Needed: 60,000 a year, for the disc drives of a cleaning robot.

- Job: turn a motor's 5,600 rpm into 70 rpm at the output shaft.
- Worm: one start, right hand, pitch diameter 7 mm, lead 2.21 mm (5.7°), normal module 0.7, pressure angle 20°, brass. Its axis passes 31.64 mm from the shaft's axis.
- Torque at the shaft: 1.3 N m running, 2.0 N m peak, both ways.
- Heights from the worm's axis: a steel hub is given, from -5.2 to +2.7 mm. It is a hexagon 14 mm across flats with round ends of 11.2 mm.
- Housing: 60 mm bore, roof at +5.5 mm, with a 17 mm boss down to +3.2 mm.
- Packed with PTFE grease. At assembly the wheel is lowered past the worm, and its teeth must find the thread.

5,600 / 70 with a single start means 80 teeth. The centre distance sets the pitch diameter: 2 x (31.64 - 3.5) = 56.3 mm. The tips reach 57.7 mm, which leaves 1.1 mm to the housing.

Acetal slides well on greased brass. At 2.0 N m the tooth force is 2.0 / 0.0281 = 71 N. With a 6 mm face and a form factor of 0.43, the root sees 71 / (6 x 0.7 x 0.43) = 39 MPa. That is acceptable as a short peak; wear is still to be tested.

The blank is moulded over the hexagonal hub, so the torque passes by shape and not by grip. The plastic round it is 20 mm across, and a 2.6 mm web joins it to the rim.

The teeth are hobbed afterwards at the worm's 5.7°. They are straight across the face, without a throat, and chamfered at both ends, so the wheel can be lowered into mesh.

CAD program (CadQuery, mm):

```python
"""Worm wheel. z runs up the output shaft, and the worm's axis lies at z = 32.5."""

import math
import cadquery as cq

MODULE, TEETH, PRESSURE_ANGLE, BACKLASH, FACE = 0.7, 80, 20, 0.06, 6
WORM_PITCH_D = 7
LEAD_ANGLE = math.degrees(math.asin(MODULE / WORM_PITCH_D))
GEAR_PITCH_R = MODULE * TEETH / 2 / math.cos(math.radians(LEAD_ANGLE))
Z_AXIS = 32.5
HUB_L = 7.9
HUB_D = 11.2
HUB_HEX = 14
HUB_STEP = 1.6
HUB_COAT_R = 10
Z_GEAR = 27.3


def tan(degrees):
    return math.tan(math.radians(degrees))


def polar(r, degrees):
    return (r * math.cos(math.radians(degrees)), r * math.sin(math.radians(degrees)))


def turned(points):
    """Revolves the outline of (r, z) points about z."""
    return cq.Workplane("XZ").polyline(points).close().revolve(360, (0, 0, 0), (0, 1, 0))


def gear_section(z, turn):
    """The involute teeth of the worm wheel at height z, one of them centred on the angle turn."""
    angle = math.atan(tan(PRESSURE_ANGLE) / math.cos(math.radians(LEAD_ANGLE)))
    base = GEAR_PITCH_R * math.cos(angle)

    def half(r):
        at = math.acos(base / r)
        return math.degrees(math.pi / 2 / TEETH - BACKLASH / 2 / GEAR_PITCH_R + math.tan(angle) - angle - math.tan(at) + at)

    radii = (GEAR_PITCH_R - 1.25 * MODULE, GEAR_PITCH_R, GEAR_PITCH_R + MODULE)
    s = cq.Workplane("XY", origin=(0, 0, z)).moveTo(*polar(radii[0], turn - half(radii[0])))
    for k in range(TEETH):
        middle = turn + 360 * k / TEETH
        rise, fall = [[polar(r, middle + way * half(r)) for r in radii] for way in (-1, 1)]
        s = s.threePointArc(rise[1], rise[2]).lineTo(*fall[2]).threePointArc(fall[1], fall[0])
        if k < TEETH - 1:
            s = s.lineTo(*polar(radii[0], middle + 360 / TEETH - half(radii[0])))
    return s.close().val()


def hub_outside(z):
    """A hexagon between two round ends, so that the plastic locks it both ways."""
    tip, root = HUB_D / 2, HUB_D / 2 + HUB_STEP * tan(10)
    ends = turned([(0, z), (tip, z), (root, z + HUB_STEP), (root, z + HUB_L - HUB_STEP), (tip, z + HUB_L), (0, z + HUB_L)])
    return (
        cq.Workplane("XY", origin=(0, 0, z + HUB_STEP))
        .polygon(6, HUB_HEX / math.cos(math.radians(30)))
        .extrude(HUB_L - 2 * HUB_STEP)
        .edges("|Z")
        .fillet(1.5)
        .union(ends)
    )


low, high = Z_AXIS - FACE / 2, Z_AXIS + FACE / 2
seat = GEAR_PITCH_R - 2


def make_gear_blank():
    rim, hub, top = GEAR_PITCH_R - 2.4, HUB_COAT_R, Z_GEAR + HUB_L
    points = [
        (0, Z_GEAR), (hub - 0.1, Z_GEAR), (hub, Z_AXIS - 1.3), (rim - 0.1, Z_AXIS - 1.3), (rim, low), (seat, low),
        (seat, high), (rim, high), (rim - 0.1, Z_AXIS + 1.3), (hub, Z_AXIS + 1.3), (hub - 0.1, top), (0, top),
    ]
    web_corners = cq.selectors.BoxSelector((hub - 0.05, Z_AXIS - 1.4, -1), (rim - 0.05, Z_AXIS + 1.4, 1))
    outline = cq.Sketch().polygon(points + points[:1]).vertices(web_corners).fillet(0.7).reset()
    return (
        cq.Workplane("XZ")
        .placeSketch(outline)
        .revolve(360, (0, 0, 0), (0, 1, 0))
        .cut(hub_outside(Z_GEAR))
    )


reach = FACE / 2 + 0.5
twist = math.degrees(reach * tan(LEAD_ANGLE) / GEAR_PITCH_R)
teeth = cq.Workplane(obj=cq.Solid.makeLoft([gear_section(Z_AXIS + k * reach, k * twist) for k in (-1, 1)], True))

# the ends of the teeth are chamfered so that they find the worm
end_r = GEAR_PITCH_R + MODULE - 1.2
teeth = teeth.intersect(
    turned([(seat, low), (end_r, low), (end_r + FACE / 2 / tan(30), Z_AXIS), (end_r, high), (seat, high)])
)

result = make_gear_blank().union(teeth)
```
